Please design the front skin of a handheld roughness tester. It closes the face against oil and coolant, wipes clean and carries six keys. We build 2,000 a year.

Heights count from the instrument's base, widths about its centreline. The skin lies in a recess 0.5 mm deep and 66.4 wide down to height 69, then curving in on R198.7 to about 46 wide at height 6.2. The top edge is an R272.3 arc that peaks at 120.3; corners are R4.8. A 58 x 37.5 window lies flush with the recess floor, centred at 97.4, and the 54 x 33.5 display rim behind it must show in full.

Keys go at heights 60 and 47.6, on the centreline and 16.4 either side. Under each, a 3.5 mm switch plunger stands 0.25 above the recess floor and takes 1.6 N over 0.25 mm. The floor is cut back in a 15 mm circle round it. A press should stay under 5 N.

One unbroken film over all six keys leaves no gaps for coolant. The film is an embossing grade of polyester, 0.175 thick. Polycarbonate embosses well too, but it cracks early under repeated bending, and sooner still where oil or alkaline coolant reaches the strained edges of the keys. Polyester stands both far better. The film is printed, formed over a tool and routed to its outline.

The plungers stand 0.25 mm above the recess floor, so a flat film would press on every switch all the time. Each key is therefore embossed by 0.3, which leaves a gap of 0.05. The keys are 9.5 mm across with sloping sides.

A finger has to bend the film by 0.3 mm within each 15 mm circle. Polycarbonate 0.254 thick would take an estimated 2.5 N. Polyester is about twice as stiff a material, so at that thickness it would take about 5 N, or 6.6 N with the switch, which is over the limit. At 0.175 thick it needs only 2 x (0.175 / 0.254)³ = 0.65 of polycarbonate's force in bending, or 1.6 N. The film also stretches a little, so a press should take more than 3.2 N with the switch but no more than about 4 N, to be tested. Twice the thickness would be eight times as stiff in bending and well over the limit.

The outline is 0.3 mm inside the recess, and the film lies 0.325 below the case's face, so its edge is hard to pick up. The 54 x 33.5 opening leaves a 2 mm border on the window for a seal.

The part in CadQuery (millimetres):

```python
"""Overlay."""

from math import sqrt
import cadquery as cq

CASE_H = 128
ARCH_R = 280
PANEL_W, PANEL_FOOT_W, PANEL_TOP, PANEL_WAIST, PANEL_FOOT, PANEL_R = 65.8, 45.6, 120, 69, 6.5, 4.5
FILM_T = 0.175  # embossing-grade polyester; thicker makes the keys too stiff
EMBOSS = 0.3
KEY_D = 9.5
KEY_PITCH = 16.4
KEY_ROWS = (60, 47.6)
KEYS = [(i * KEY_PITCH, h) for h in KEY_ROWS for i in (-1, 0, 1)]
LCD_H = 97.4
RIM = (54, 33.5)
RIM_R = 2


def panel_outline():
    half, foot_half, drop = PANEL_W / 2, PANEL_FOOT_W / 2, CASE_H - PANEL_TOP
    shoulder = CASE_H - ARCH_R + sqrt((ARCH_R - drop) ** 2 - half**2)
    outline = (
        cq.Sketch()
        .arc((-half, shoulder), (0, PANEL_TOP), (half, shoulder))
        .segment((-foot_half, PANEL_FOOT), (foot_half, PANEL_FOOT))
    )
    for side in (-1, 1):
        waist = cq.Vector(side * half, PANEL_WAIST, 0)
        foot = cq.Vector(side * foot_half, PANEL_FOOT, 0)
        outline = outline.segment((side * half, shoulder), (side * half, PANEL_WAIST)).edge(
            cq.Edge.makeTangentArc(waist, cq.Vector(0, -1, 0), foot)
        )
    return outline.assemble().vertices(">Y or <Y").fillet(PANEL_R).reset()


def key_pillows(skin):
    r = KEY_D / 2 - FILM_T + skin
    pillow = cq.Solid.makeCone(r, r - EMBOSS / 2, EMBOSS)
    return (
        cq.Workplane("XY", origin=(0, 0, skin))
        .pushPoints(KEYS)
        .eachpoint(lambda loc: pillow.moved(loc), True)
    )


window = (
    cq.Workplane("XY")
    .box(*RIM, FILM_T, centered=(True, True, False))
    .edges("|Z")
    .fillet(RIM_R)
    .translate((0, LCD_H, 0))
)

result = (
    cq.Workplane("XY")
    .placeSketch(panel_outline())
    .extrude(FILM_T)
    .cut(window)
    .union(key_pillows(FILM_T))
    .cut(key_pillows(0))
)
```
